- The user turns this by hand to set the gas ballast of a vacuum pump, often with oily fingers. Its top carries a round label.
- Datum: the housing's top face, with the valve shut.
- Spindle: upright, Ø8 mm and knurled, with two flats 6 mm apart from 12.5 mm up to its end at 23.5 mm.
- Valve bush round the spindle: Ø40 mm up to 2 mm, then Ø26 mm up to 10 mm. It should be hidden from above.
- Motion: six turns, rising 6 mm.
- Torque: 0.35 N m at most, when closing on the seat.
- The pump's height limit is 34 mm above the datum.
- It stays on the spindle for life. Surfaces up to 75 °C, mineral oil.
- 3,000 a year.

A hand knob that hides the bush becomes a cap, and a cap with an inner hub is a simple moulding. PA6-GF30 resists oil and keeps its grip on the spindle when warm.

The cap is 45.5 mm across. At 0.35 N m finger and thumb each push round with only 0.35 / 0.0455 = 8 N. Five raised pads, 12 mm wide and 1.2 mm proud, keep oily fingers from slipping.

It overhangs the bush's 40 mm flange, and its hollow clears the 26 mm neck. When the valve is shut, the rim ends 0.5 mm above that flange, so the valve closes on its own seat and not on the knob.

The hub's socket is 8.5 mm deep and 0.08 mm tight on both flats and knurl. The flats carry the torque, and the press fit holds the knob on without a screw. The hub ends 5 mm above the bush.

Skirt, roof and hub are between 2 and 4 mm thick. The hub's wall, up to 3.5 mm, is thicker than the 2.1 mm of roof above it, so the top may sink a little there. A recess 0.4 mm deep takes the label, which covers the spot.

The model, in build123d:

```python
"""Ballast knob. Z = 0 is its rim, 2.5 mm above the housing's top face when the valve is shut."""

from build123d import *

Z = Vector(0, 0, 1)
KNOB_D = 45.5
KNOB_H = 23.5
KNOB_RIBS = 5
KNOB_WALL = 2.5
SOCKET_L = 8.5
STEM_D = 8
STEM_FLAT = 3


def outline(*corners):
    """A face from corners (x, y) or (x, y, radius)."""
    turn = sum(a[0] * b[1] - a[1] * b[0] for a, b in zip(corners, corners[1:] + corners[:1]))
    with BuildSketch() as sketch:
        Polygon(*[c[:2] for c in corners[::1 if turn > 0 else -1]], align=None)
        for r in sorted({c[2] for c in corners if len(c) > 2}):
            fillet([v for v in sketch.vertices() if any(c[2:] == (r,) and abs(v.X - c[0]) + abs(v.Y - c[1]) < 1e-4 for c in corners)], r)
    return sketch.face()


def panel(x0, x1, y0, y1, r):
    return outline((x0, y0, r), (x1, y0, r), (x1, y1, r), (x0, y1, r))


def disc(x, y, d):
    return Face(Wire.make_circle(d / 2, Plane((x, y, 0))))


def drafted(face, z0, z1, angle=0):
    """The face, set at z0 and drawn to z1, narrowing by the angle."""
    way = Z * abs(z1 - z0)
    solid = Solid.extrude_taper(face, way, angle) if angle else Solid.extrude(face, way)
    return Pos(Z=z0) * (solid if z1 > z0 else solid.mirror(Plane.XY))


def cut(*solids):
    add(list(solids), mode=Mode.SUBTRACT)


def holes(mouths, out, d, depth):
    cut(*[Solid.make_cylinder(d / 2, depth, Plane(mouth, z_dir=-out)) for mouth in mouths])


ceiling = KNOB_H - KNOB_WALL
hub = ceiling - SOCKET_L
with BuildPart() as knob:
    add(drafted(disc(0, 0, KNOB_D), 0, KNOB_H, 0.7))
    fillet(knob.edges().group_by(Axis.Z)[-1], 1.5)
    with BuildPart(mode=Mode.PRIVATE) as ribs:
        with PolarLocations(KNOB_D / 2, KNOB_RIBS):
            add(drafted(panel(-3, 3, -6, 6, 1), 0, KNOB_H - 1.5, 0.7))
        add(drafted(disc(0, 0, KNOB_D + 2.4), 0, KNOB_H, 0.7), mode=Mode.INTERSECT)
    add(ribs.part)
    cut(drafted(disc(0, 0, KNOB_D - 2 * KNOB_WALL), 0, ceiling, 1))
    holes([(0, 0, KNOB_H)], Z, KNOB_D - 9, 0.4)  # recess for the label
    add(drafted(disc(0, 0, STEM_D + 5), ceiling, hub, 1))
    with BuildSketch(Plane.XY.offset(hub)):  # socket, 0.08 tight on the spindle's flats and knurl
        Circle(STEM_D / 2 - 0.04)
        Rectangle(2 * STEM_FLAT - 0.08, STEM_D, mode=Mode.INTERSECT)
    extrude(amount=SOCKET_L, mode=Mode.SUBTRACT)

result = knob.part
```
